Last gear and output shaft of a small servo, 60,000 a year. Heights are from the lower bearing's lower face, on the output axis.

- Lower bearing: 10 mm outside, z 0 to 3 mm, on a fixed post. Upper: 6 mm bore, z 8.5 to 11.5 mm, in the case. The post and the shaft must slide out of their inner rings by hand.
- Driving pinion: 11 teeth, module 0.5, 20°, shift +0.4, 11 mm away, z 1.65 to 5.75 mm. Above it turns a 14.8 mm wheel up to z 7.85 mm.
- Side walls stand 8.8 mm from the axis.
- Fixed posts, radius 5 to 7.3 mm, z 6 mm up, stop it at 95° each way; their faces lie 1 mm past that line.
- A sensor coupler, 4.9 × 2.9 mm with 0.09 mm crush ribs, lies at z 3 to 4.8 mm.
- The horn needs a 25-tooth spline, 5.9/5.3 mm, ending at z 16.1 mm, and an M2.5 screw.
- Load: 0.64 N·m with 85 N sideways at z 18.6 mm.

Teeth, stop, sensor slot and spline must keep one angle to each other on every gear. Sintering forms all four in one tool, which this volume pays for. Then the two bearing seats are turned, the teeth induction hardened and the seats ground.

With 33 teeth the ratio is 3:1. A shift of -0.4 matches the pinion and brings the tip radius to 8.55 mm, inside the walls. The 3.7 mm face carries 78 N.

The lower bearing sits in a skirt below the teeth, which spreads the bearings to 8.5 mm. Its ring is 0.005 mm tight; the 5.99 mm upper seat slides. At the upper bearing the side pull bends the shaft to about 36 MPa.

The 6.7 mm hub passes the neighbouring wheel by 0.27 mm. The stop lug, 2 mm wide, reaches 6.7 mm out on the side away from the train and is blended into hub and wheel. The slot is 5 × 3 mm and leaves 0.6 mm above the coupler. The M2.5 thread is 6 mm deep.

CAD program (CadQuery, mm):

```python
"""Output gear. Wheel, stop lug, bearing seats and splined shaft in one. Teeth, lug, drive slot and spline come from one tool, in line on +x."""

import math
import cadquery as cq

SHIFT = 0.4
PRESSURE_ANGLE = 20
BACKLASH = 0.015


class Teeth:
    def __init__(self, module, count, shift, angle, width, backlash=BACKLASH):
        self.module, self.count, self.shift = module, count, shift
        self.angle, self.width, self.backlash = angle, width, backlash


OUTPUT_WHEEL = Teeth(0.5, 33, -SHIFT, PRESSURE_ANGLE, 3.7)
EDGE_BREAK = 0.1
OUTPUT_FLOAT = 0.1
BEARING_BORE, BEARING_D, BEARING_W = 6, 10, 3  # MR106ZZ
RING_RELIEF = 0.2
RELIEF_D = 8.8
STEEL_GRIP = 0.005
SLIP = 0.01  # the inner rings slide on the shaft and on the post, so nothing is pressed through the balls
SKIRT_D, SKIRT_H, SKIRT_DRAFT = 13, 1.7, 10  # carries the lower bearing below the teeth, for a wider span
HUB_D, HUB_TOP, SHAFT_TOP = 6.7, 8.4, 16.1
SPLINE_TEETH = 25
SPLINE_D = 5.9
SPLINE_ROOT = 5.3
SPLINE_L = 3.4
NECK_D = 5.94
RUN_OUT_W, RUN_OUT_DEEP = 0.5, 0.15  # grooves at the shoulders of the two ground seats
KEY_L, KEY_W, KEY_DEEP = 5, 3, 2.2
LUG_R, LUG_W, LUG_H, LUG_BLEND = 6.7, 2, 2.5, 0.5  # the hard stop
THREAD_D = 2.5
THREAD_DEEP = 6
TAP_DRILL = 2.05
TAP_DRILL_DEEP = 7.2
WHEEL_TOP = SKIRT_H + OUTPUT_WHEEL.width


def lean(height, angle):
    return height * math.tan(math.radians(angle))


def tip_d(teeth):
    return teeth.module * (teeth.count + 2 + 2 * teeth.shift)


def level(z):
    return cq.Workplane("XY", origin=(0, 0, z))


def tooth_gaps(teeth):
    """The gaps between involute teeth, 2.25 modules deep, with a tooth on +x."""
    angle = math.radians(teeth.angle)
    pitch_r = teeth.module * teeth.count / 2
    base_r = pitch_r * math.cos(angle)
    root_r = tip_d(teeth) / 2 - 2.25 * teeth.module
    outer_r = tip_d(teeth) / 2 + 0.15 * teeth.module
    thick = teeth.module * (math.pi / 2 + 2 * teeth.shift * math.tan(angle)) - teeth.backlash
    middle = math.pi / teeth.count

    def flank(r, side):
        roll = math.acos(min(base_r / r, 1))
        half = middle - thick / (2 * pitch_r) - (math.tan(angle) - angle) + (math.tan(roll) - roll)
        return r * math.cos(middle + side * half), r * math.sin(middle + side * half)

    foot_r = root_r + 0.22 * teeth.module  # below this the root is rounded
    radii = [base_r + (outer_r - base_r) * (k / 4) ** 1.5 for k in range(5)]
    gap = (
        cq.Workplane("XY")
        .moveTo(*flank(foot_r, -1))
        .lineTo(*flank(base_r, -1))
        .spline([flank(r, -1) for r in radii[1:]], includeCurrent=True)
        .threePointArc(flank(outer_r, 0), flank(outer_r, 1))
        .spline([flank(r, 1) for r in radii[-2::-1]], includeCurrent=True)
        .lineTo(*flank(foot_r, 1))
        .threePointArc(flank(root_r, 0), flank(foot_r, -1))
        .close()
        .extrude(teeth.width)
        .val()
    )
    return cq.Workplane("XY").polarArray(0, 0, 360, teeth.count).eachpoint(lambda loc: gap.moved(loc), True)


def spline_corners():
    """The serration of the output spline, with a land at each tip and root."""
    pitch = 2 * math.pi / SPLINE_TEETH
    tooth = ((SPLINE_D, -0.09), (SPLINE_D, 0.09), (SPLINE_ROOT, 0.42), (SPLINE_ROOT, 0.58))
    return [(d / 2 * math.cos((k + part) * pitch), d / 2 * math.sin((k + part) * pitch)) for k in range(SPLINE_TEETH) for d, part in tooth]


def gear_blank(outline):
    """A round blank: outline is its half section as (radius, z) corners."""
    return cq.Workplane("XZ").polyline(outline).close().revolve(360, (0, 0, 0), (0, 1, 0))


def lug_plan():
    """The hub with the stop lug, a rib that runs out from it."""
    return (
        cq.Sketch()
        .push([(LUG_R / 2, 0)])
        .rect(LUG_R, LUG_W)
        .reset()
        .vertices(">X")
        .fillet(LUG_BLEND)
        .reset()
        .circle(HUB_D / 2)
        .clean()
    )


seat_r, seat_top = (BEARING_BORE - SLIP) / 2, HUB_TOP + OUTPUT_FLOAT + BEARING_W
pocket_r, relief_top, spline_z = (BEARING_D - STEEL_GRIP) / 2, BEARING_W + RING_RELIEF, SHAFT_TOP - SPLINE_L
tip_r = tip_d(OUTPUT_WHEEL) / 2
gear = gear_blank([
    (0, relief_top), (RELIEF_D / 2, relief_top), (RELIEF_D / 2, BEARING_W), (pocket_r, BEARING_W), (pocket_r, 2 * EDGE_BREAK), (pocket_r + 2 * EDGE_BREAK, 0),
    (SKIRT_D / 2, 0), (SKIRT_D / 2 + lean(SKIRT_H, SKIRT_DRAFT), SKIRT_H), (tip_r, SKIRT_H), (tip_r, WHEEL_TOP), (HUB_D / 2, WHEEL_TOP), (HUB_D / 2, HUB_TOP),
    (seat_r, HUB_TOP), (seat_r, seat_top), (NECK_D / 2, seat_top + 2 * EDGE_BREAK), (NECK_D / 2, spline_z), (0, spline_z),
])

# run-outs for the grinding wheel
run_outs = (
    cq.Workplane("XZ")
    .pushPoints([(pocket_r, BEARING_W - RUN_OUT_W / 2), (seat_r, HUB_TOP + RUN_OUT_W / 2)])
    .rect(2 * RUN_OUT_DEEP, RUN_OUT_W)
    .revolve(360, (0, 0, 0), (0, 1, 0))
)
gear = gear.cut(run_outs)
gear = gear.cut(tooth_gaps(OUTPUT_WHEEL).translate((0, 0, SKIRT_H)))

gear = gear.union(level(WHEEL_TOP).placeSketch(lug_plan()).extrude(LUG_H))
wheel_face = gear.faces("|Z").filter(lambda f: abs(f.Center().z - WHEEL_TOP) < 0.01).val()
gear = gear.newObject(wheel_face.innerWires()[0].Edges()).fillet(LUG_BLEND)

gear = gear.union(level(spline_z).polyline(spline_corners()).close().extrude(SPLINE_L))

# lead-in for the horn
lead_in = (
    cq.Workplane("XZ")
    .polyline([(SPLINE_D / 2 - 0.2, SHAFT_TOP), (SPLINE_D / 2 + 0.2, SHAFT_TOP - 0.4), (SPLINE_D / 2 + 0.2, SHAFT_TOP)])
    .close()
    .revolve(360, (0, 0, 0), (0, 1, 0))
)
gear = gear.cut(lead_in)

# Drive slot for the coupler
gear = gear.cut(level(relief_top).slot2D(KEY_L, KEY_W).extrude(KEY_DEEP))

# M2.5 for the horn screw
gear = gear.faces(">Z").workplane(origin=(0, 0, 0)).cskHole(THREAD_D, THREAD_D + 2 * EDGE_BREAK, 90, THREAD_DEEP)
drill_end = SHAFT_TOP - TAP_DRILL_DEEP
tap_drill = (
    cq.Workplane("XZ")
    .polyline([(0, SHAFT_TOP), (TAP_DRILL / 2, SHAFT_TOP), (TAP_DRILL / 2, drill_end), (0, drill_end - lean(TAP_DRILL / 2, 31))])
    .close()
    .revolve(360, (0, 0, 0), (0, 1, 0))
)
gear = gear.cut(tap_drill)

result = gear
```
